- Lower half of a survey drone's pod; 50 a year.
- Datum: centreline x = 0, y aft, z up. The upper half joins at z = 269, with half widths of 0 at y −830, 157 at −540, 168 at −350 and 137 at 420.
- Frames fit inside, with aft faces at y −260, −15, 108, 278 and 420. The engine's firewall bears on the last, the tail frame. A tank reaches down to z 189. The belly rises gently aft of y −350.
- A camera turret sweeping 104 mm radius about y −400 passes down through the belly.
- Equipment bearers are held by 2.9 mm screws at (±68, −682), (±100, −606), (±120, −84), (±120, −33), and on the sides at z 230, y −221 and −179.
- Landing pads sit beneath at x ±72, soles at z 145. The aircraft weighs 30.5 kg.
- Rain and spilt petrol must leave the three bays behind the frames at y −15, 108 and 278.

The shell is a large, smooth, open bowl needed 50 times a year. Vacuum-formed polycarbonate suits that: one cheap tool, and a tough skin for belly landings. The wall is 1.5 mm, and the frames keep the shape.

The deepest point lies 112 mm below the joint. The sides lean in by about 3° so that the shell leaves its tool.

The turret opening is a round-ended slot 214 mm wide, which leaves 3 mm each side of the sweep. The twelve screw holes are 3.4 mm, so the screws bite only in the bearers.

Because the belly rises aft, each tank bay is lowest just behind its frame. A 6 mm drain is centred 6 mm behind each of those three frames. But petrol cracks stressed polycarbonate, and a bare shell would be wetted by every spill: inside these bays, at the drains, and on the belly outside, where the drained petrol creeps forward to the turret opening on the ground and is blown aft in flight. So before assembly, the inside aft of y −15, the edges of the drains, the belly outside aft of the turret opening and that opening's rear edge get two coats of a petrol-proof polyurethane lacquer made for polycarbonate. The bond lines are masked, and the glue of the frames and landing pads is then run out over the lacquer's edge, so that no bare strip is left beside them.

The rim is trimmed square at the joint plane and bonded edge to edge. That keeps the outside smooth, but a 1.5 mm butt joint is the shell's weak spot and needs regular inspection.

CAD program (build123d, mm):

```python
"""Lower shell."""

import math
from functools import cache
from build123d import *

GLUE, SEAM = 0.1, 0.16  # bond line; that between two formed edges
WING_Y = 15
PANEL = 1404
WING_BOLT_Y = (79, 271)
NOSE_Y, POD_END, CHINE_Z, POD_WALL, RIDGE, LEAN = -830, 420, 269, 1.5, 5, 0.055
POD = ((NOSE_Y, 0, CHINE_Z, CHINE_Z, 2, 2), (-780, 72, 222, 324, 2, 2.1), (-680, 121, 187, 388, 2.2, 2.4), (-540, 157, 163, 436, 2.6, 2.9),
       (-350, 168, 157, 450, 3.3, 3.5), (-100, 164, 158, 442, 3.9, 4.2), (130, 154, 161, 424, 4.2, 5), (POD_END, 137, 166, 403, 4.4, 5.4))
POD_TURNS = (0, 2.5, 6, 12, 21, 31, 41, 51, 62, 75, 90)
TURRET_OPENING = (-548, -294, 107)  # front, back, half width
FRAME_T = 6
TANK_FRAME_Y = -15
BLOCK = (24, 16, 30)  # wing block
DRAIN_D = 6  # spilt fuel and rain leave each tank bay at its lowest point, behind the frame
PAD_Z = 145
BEARER_BELLY = ((120, -84), (120, -33))
BEARER_SIDE = ((230, -221), (230, -179))
NOSE_SCREWS = ((68, -682), (100, -606))
ADD = Mode.ADD
CUT = Mode.SUBTRACT
ON_BASE = (Align.CENTER, Align.CENTER, Align.MIN)
CLEAR = {2: 2.4, 2.5: 2.9, 3: 3.4, 4: 4.5, 5: 5.5, 6: 6.6}
X = Vector(1, 0, 0)
Z = Vector(0, 0, 1)


def block(x0, x1, y0, y1, z0, z1, mode=ADD):
    with Locations((min(x0, x1), min(y0, y1), min(z0, z1))):
        Box(abs(x1 - x0), abs(y1 - y0), abs(z1 - z0), align=(Align.MIN,) * 3, mode=mode)


def rod(d, a, b, mode=ADD):
    a, b = Vector(a), Vector(b)
    with Locations(Plane(a, z_dir=b - a)):
        Cylinder(d / 2, (b - a).length, align=ON_BASE, mode=mode)


def bore(d, a, b):
    rod(d, a, b, CUT)


def holes(d, points, z0, z1):
    with Locations(*[(x, y, z0) for x, y in points]):
        Cylinder(d / 2, z1 - z0, align=ON_BASE, mode=CUT)


def solve(f, lo, hi):
    """Where f changes sign between lo and hi."""
    for _ in range(40):
        mid = (lo + hi) / 2
        lo, hi = (mid, hi) if (f(mid) > 0) == (f(lo) > 0) else (lo, mid)
    return (lo + hi) / 2


def smooth(places, values, at):
    """A value on a smooth curve through the given ones, which never overshoots them."""
    k = min(max(i for i, place in enumerate(places) if place <= at), len(places) - 2)
    h = places[k + 1] - places[k]
    t, rates = (at - places[k]) / h, [(b - a) / (v - u) for a, b, u, v in zip(values, values[1:], places, places[1:])]
    slopes = [rates[0], *(2 * a * b / (a + b) if a * b > 0 else 0 for a, b in zip(rates, rates[1:])), rates[-1]]
    return (1 + 2 * t) * (1 - t) ** 2 * values[k] + t * (1 - t) ** 2 * h * slopes[k] + t * t * (3 - 2 * t) * values[k + 1] + t * t * (t - 1) * h * slopes[k + 1]


def spline(points, tangents=None, steps=None):
    return Edge.make_spline([Vector(p) for p in points], tangents, parameters=steps or list(range(len(points))), scale=False)


def lines(*points):
    return [Edge.make_line(a, b) for a, b in zip(points, points[1:])]


def facing(origin, normal, x_dir=None):
    return Plane(origin, x_dir=x_dir, z_dir=normal).location


def point(place, *p):
    return (place * Pos(*p)).position


def way(place, v):
    return point(place, *v) - place.position


def hand(side, place):
    """The place itself on the left (1); its mirror image on the right (-1)."""
    if side > 0:
        return place
    o, x, z = place.position, way(place, X), way(place, Z)
    return facing((-o.X, o.Y, o.Z), (-z.X, z.Y, z.Z), (x.X, -x.Y, -x.Z))


def bond_line(z=0):
    """Trims a skin or shell back from the plane where it meets its other half."""
    block(-PANEL, PANEL, NOSE_Y, POD_END + 1, z - SEAM / 2, z + SEAM / 2, CUT)


@cache
def pod_row(y):
    """The pod's row at y, on a smooth curve through the given rows."""
    places = [math.sqrt(row[0] - NOSE_Y) for row in POD]
    return [smooth(places, column, math.sqrt(y - NOSE_Y)) for column in list(zip(*POD))[1:]]


def pod_point(y, turn, side, inset=0.0):
    """A point of the left side, turn degrees above (side 1) or below the chine, inset from the outside."""
    def plain(y, turn):
        half, bottom, top, n_low, n_up = pod_row(y)
        high, n = (top - CHINE_Z, n_up) if side > 0 else (CHINE_Z - bottom, n_low)
        c, s = math.cos(math.radians(turn)), math.sin(math.radians(turn))
        r = (abs(c) ** n + abs(s) ** n) ** (-1 / n)
        rise = high * r * s
        return complex((half - LEAN * rise - RIDGE * min(half / 120, 1) * (1 - math.exp(-rise / 9))) * r * c, rise)

    p = plain(y, turn)
    if inset:
        along = plain(y, turn + 0.01) - p
        normal = along / abs(along) * -1j
        out = complex(1, normal.imag / normal.real * turn / 12) if turn < 12 else normal  # the wall runs out level at the chine
        slope = ((plain(y + 0.01, turn) - p) / 0.01 * normal.conjugate()).real
        p -= inset * math.hypot(1, slope) * out / (out * normal.conjugate()).real
    return Vector(p.real if turn < 90 else 0, y, CHINE_Z + side * p.imag)


def pod_arc(y, side, inset=0.0):
    left = [pod_point(y, turn, side if turn else 1, inset) for turn in POD_TURNS]
    return spline(left + [Vector(-p.X, y, p.Z) for p in left[-2::-1]], steps=[*POD_TURNS, *(180 - turn for turn in POD_TURNS[-2::-1])])


@cache
def pod_body(side, inset=0.0, start=NOSE_Y, end=POD_END):
    """The solid above (1) or below the chine; with an inset, the room inside it, which runs on past the chine."""
    first = max(start, NOSE_Y + 1.5 + inset * 1.1)
    count = 26 if start == NOSE_Y else 5
    stations = [first + (end - first) * (k / count) ** (1.8 if start == NOSE_Y else 1) for k in range(count + 1)]
    arcs, past, draft = [pod_arc(y, side, inset) for y in stations], Z * (-side * 5), X * 0.4
    return Solid.make_loft([Wire([arc, *(lines(arc @ 1, arc @ 1 + past - draft, arc @ 0 + past + draft, arc @ 0) if inset else lines(arc @ 1, arc @ 0))]) for arc in arcs])


def on_pod(y, side, x=None, z=None, lift=0.06):
    """A frame on the pod's left side at x or at z: z points out, y up round the section."""
    turn = solve(lambda t: pod_point(y, t, side).X - x if z is None else pod_point(y, t, side).Z - z, 0, 90)
    p = pod_point(y, turn, side)
    up = (pod_point(y, turn + 0.1, side) - p) * side
    normal = (pod_point(y + 0.1, turn, side) - p).cross(up).normalized()
    return facing(p + normal * lift, normal, up.cross(normal))


BEARER_SCREWS = [on_pod(y, -1, x=x) for x, y in BEARER_BELLY] + [on_pod(y, -1, z=z) for z, y in BEARER_SIDE]
NOSE_SCREW_AT = [hand(s, on_pod(y, -1, x=x)) for x, y in NOSE_SCREWS for s in (1, -1)]
WING_FRAME_Y = (WING_Y + WING_BOLT_Y[0] + BLOCK[1] / 2 + FRAME_T, WING_Y + WING_BOLT_Y[1] - BLOCK[1] / 2)


def drill_at(d, place, depth, x=0, y=0):
    bore(d, point(place, x, y, 2), point(place, x, y, -depth))


def trim_shell():
    """The tail frame stands just proud of the shells, so that the firewall bears on it."""
    bond_line(CHINE_Z)
    block(-200, 200, POD_END - GLUE, POD_END + 1, 0, 500, CUT)


def turret_opening(grow, top):
    front, back, half = TURRET_OPENING
    with BuildSketch(Plane.XY.offset(140)) as outline:
        with Locations((0, (front + back) / 2)):
            SlotOverall(back - front + 2 * grow, 2 * (half + grow), rotation=90)
    extrude(outline.sketch, top - 140, mode=CUT)


with BuildPart() as p:
    add(pod_body(-1))
    add(pod_body(-1, POD_WALL), mode=CUT)
    trim_shell()
    turret_opening(0, CHINE_Z - 10)
    # Petrol-proof lacquer covers the inside aft of the tank frame, the drains' edges, and the belly outside from the turret opening's rear edge aft
    holes(DRAIN_D, [(0, y + DRAIN_D) for y in (TANK_FRAME_Y, *WING_FRAME_Y)], PAD_Z, CHINE_Z)
    for place in NOSE_SCREW_AT + [hand(s, at) for at in BEARER_SCREWS for s in (1, -1)]:
        drill_at(CLEAR[3], place, 4)

result = p.part
```
